Please design the drawing surface of a desktop pen plotter. We need 500 a year.

Datum: x from the machine's rail centre, y from the frame's front face, in mm.
- It lies on two flat strips, each 18 wide, centred on x = 81 and x = 268, from y = 22 to 350. M3 threads wait below them at y = 28 and 344.
- A loose cutting mat, 220 × 300, lies on top, centred on (179, 185). It may overhang by 1 mm.
- Two paper clips stand on it with M3 screws at (60, 152), (60, 224), (138, 345) and (210, 345). Their pads cover x = 45 to 69, y = 137 to 239, and x = 123 to 225, y = 336 to 360.
- The end plates stand at y = 0 and y = 430.

A hand may lean anywhere on it with 100 N. The classroom is dry, 10 to 35 °C.

The bed has to carry the mat and both clips and take a leaning hand. I cut it by laser from 5 mm black cast acrylic: one flat piece, no tooling.

The outline, 245 × 340 with 4 mm corners, starts at x = 43, y = 20. It reaches under both clip pads and ends 1 mm short of the mat's right edge.

The worst place to lean is a left corner, 29 mm outside its strip. With 100 N there and 29 mm of width sharing it, stress is (100 × 29) / (29 × 5²/6) = 24 MPa, which acrylic bears. Between the strips it is about half.

The left screws pass 3.6 mm round holes and locate the bed. The right ones pass slots 25 mm long. Acrylic grows about 0.3 mm between the two rows over 25 °C, and the right strip may stand slightly off, so that side has to slide. All four screws lie outside the mat. Five further 3.6 mm holes are spare.

The part in CadQuery (millimetres):

```python
"""Bed."""

import cadquery as cq

M3_CLEAR = 3.6
PLATE = 5
CORNER = 4
PROFILE = 20
HALF = PROFILE / 2
CROSS_RIGHT = 278
BEARER_X = (81, CROSS_RIGHT - HALF)
BED_LEFT = 43
BED_FRONT = 20
BED_W = 245
BED_L = 340
BED_SCREW_Y = (28, 344)
BED_SCREWS = [(x, y) for x in BEARER_X for y in BED_SCREW_Y]
BED_SLOT_L, BED_SLOT_X = 25, 271
BED_SPARE = [(58, 39), (58, 59), (58, 339), (259, 354), (279, 354)]
CLIP_PITCH = 72
CLIP_HOLE_Y = 15
CLIP_LEFT_AT, CLIP_REAR_X = (45, 188), 174
CLIP_PLACES = [
    cq.Location((*CLIP_LEFT_AT, 0), (0, 0, -90)),
    cq.Location((CLIP_REAR_X, BED_FRONT + BED_L, 0), (0, 0, 180)),
]
CLIP_HOLES = [(side * CLIP_PITCH / 2, CLIP_HOLE_Y) for side in (-1, 1)]
CLIP_SCREWS = [(place * cq.Location((*at, 0))).toTuple()[0][:2] for place in CLIP_PLACES for at in CLIP_HOLES]

bed = (
    cq.Workplane("XY", origin=(BED_LEFT, BED_FRONT, 0))
    .box(BED_W, BED_L, PLATE, centered=False)
    .edges("|Z")
    .fillet(CORNER)
    .faces(">Z")
    .workplane(origin=(0, 0, 0))
    .pushPoints(BED_SCREWS[:2] + BED_SPARE + CLIP_SCREWS)
    .hole(M3_CLEAR)
    .faces(">Z")
    .workplane(origin=(0, 0, 0))
    .pushPoints([(BED_SLOT_X, y) for _, y in BED_SCREWS[2:]])
    .slot2D(BED_SLOT_L, M3_CLEAR)
    .cutThruAll()
)

result = bed
```
